A robot's upper arm begins as two parallel side plates. This part joins them to the shoulder, 120 a year.

- The shoulder ends in a 20 x 20 mm face with two M4 threads, 5.5 mm to each side of its centre, on a line that runs from plate to plate. The threads take 6 mm of screw, and the screws are M4 x 14.
- The plates' inner faces are 30.3 mm apart. They must stay parallel, since a servo and a bearing housing fit between them further down.
- Each plate has two holes for M3 screws, 9 mm to each side of the arm's middle and 4 mm from the shoulder's face. The screws are 8 mm long and the plates 3 mm thick.
- Load: the shoulder's peak torque of 8.5 N m, about either cross axis, and as much about the arm's own axis, from the servo between the plates.
- The part moves with the arm, so its weight counts.

The plates' spacing comes straight from this part's length, so a solid block suits better than anything folded. It is 6061-T6 flat bar, 30 x 8 mm, sawn a little long, milled to 28 mm wide and 30.3 mm long, then drilled, reamed and tapped. Sawn ends won't do: 0.1 mm out of square over their 8 mm puts a plate 1.2 mm off at the bearing housing, 96 mm further down. Milled parallel within 0.02 mm, they keep that to 0.24 mm, which the screws there take up.

The thickness follows from the screws: M4 x 14 with 6 mm in the shoulder leaves 8 mm for the block. That also puts the M3 threads at mid-thickness, with 2.5 mm of metal on each side.

Two 4.5 mm holes take the shoulder screws. The M3 threads are 6 mm deep from each end for 5 mm of screw, and pass the M4 holes at a distance of more than 5 mm.

When 8.5 N m act in the plane of the plates, each plate takes half through two screws 18 mm apart: 4.25 / 0.018 = 236 N per screw. That is modest for M3. The 28 mm width leaves 3.5 mm of metal outside each thread.

About the arm's own axis two 3 x 10 mm dowels hold the block. Friction under the two M4 screws alone would fall short: with 4 kN in each (class 8.8), a friction of 0.15 and a lever of 5.5 mm, it gives 2 x 4000 x 0.15 x 0.0055 = 6.6 N m of the 8.5. Past that the block could turn 2.6 degrees in its clearance holes. The dowels sit 6 mm to each side of the centre, on a line square to that of the M4 screws. They are pressed 5 mm deep into 2.98 mm holes, reamed right through the block, and stand 5 mm out of it. Each carries at most 8.5 / 0.012 = 708 N, or 47 MPa on 5 mm of aluminium.

The shoulder's designer is asked for two holes to match, reamed to 3.05 mm and 5.5 mm deep; the metal behind that face is 6.9 mm thick. Both parts are reamed through the bushes of one jig. The play of 0.05 mm lets the block turn 0.24 degrees at most.

The model, in FreeCAD:

```python
"""Link block. The shoulder's face lies at z = -49.5; z points away from the shoulder, and y runs from plate to plate."""

import FreeCAD as App
import Part
from FreeCAD import Vector

SIDES = (1, -1)


def rod(d, start, end):
    """A round bar from one point to another."""
    way = Vector(end) - Vector(start)
    return Part.makeCylinder(d / 2, way.Length, Vector(start), way)


UPPER_ARM = 214  # shoulder to elbow
PITCH = {2: 0.4, 2.5: 0.45, 3: 0.5, 4: 0.7, 5: 0.8, 6: 1.0, 8: 1.25}
CLEAR = {2: 2.4, 2.5: 2.9, 3: 3.4, 4: 4.5, 5: 5.5, 6: 6.6, 8: 9}


def tapped(d, depth, point, way):
    """A blind thread from a point along a unit vector into the part, with the drill's run-on."""
    core, floor = d - PITCH[d], depth + 2 * PITCH[d]
    thread = Part.makeCylinder(d / 2, depth, point, way)
    return thread.fuse(Part.makeCylinder(core / 2, floor, point, way))


SERVO_HALF = 15
MOUNT_DEPTH = 6
HUB_TOP = 64
CHEEK_PLAY = 0.15
YOKE_WEB = -53
JOINT_PITCH = HUB_TOP - YOKE_WEB  # from the middle of the servo between the plates to the elbow's axis
CHEEK_INSIDE = SERVO_HALF + CHEEK_PLAY
STEM_END = 47.5
STEM_BOLTS = [s * 5.5 for s in SIDES]
TWIST_DROP = UPPER_ARM - JOINT_PITCH
LINK_WEB, LINK_HALF, LINK_BLOCK_T = STEM_END - TWIST_DROP, 14, 8
LINK_BLOCK_HOLES = [(s * 9, LINK_WEB + LINK_BLOCK_T / 2) for s in SIDES]
PRESS = 0.02  # a pressed dowel is this much over its hole
LINK_DOWEL, LINK_DOWELS = 3, [s * 6 for s in SIDES]  # they carry the torque about the arm's own axis into the shoulder

spacer = Part.makeBox(2 * LINK_HALF, 2 * CHEEK_INSIDE, LINK_BLOCK_T, Vector(-LINK_HALF, -CHEEK_INSIDE, LINK_WEB))
holes = [rod(CLEAR[4], (0, y, LINK_WEB), (0, y, LINK_WEB + LINK_BLOCK_T)) for y in STEM_BOLTS]
holes += [rod(LINK_DOWEL - PRESS, (x, 0, LINK_WEB), (x, 0, LINK_WEB + LINK_BLOCK_T)) for x in LINK_DOWELS]
holes += [tapped(3, MOUNT_DEPTH, Vector(x, s * CHEEK_INSIDE, z), Vector(0, -s, 0)) for x, z in LINK_BLOCK_HOLES for s in SIDES]
for hole in holes:
    spacer = spacer.cut(hole)

result = spacer
Part.show(result)
```
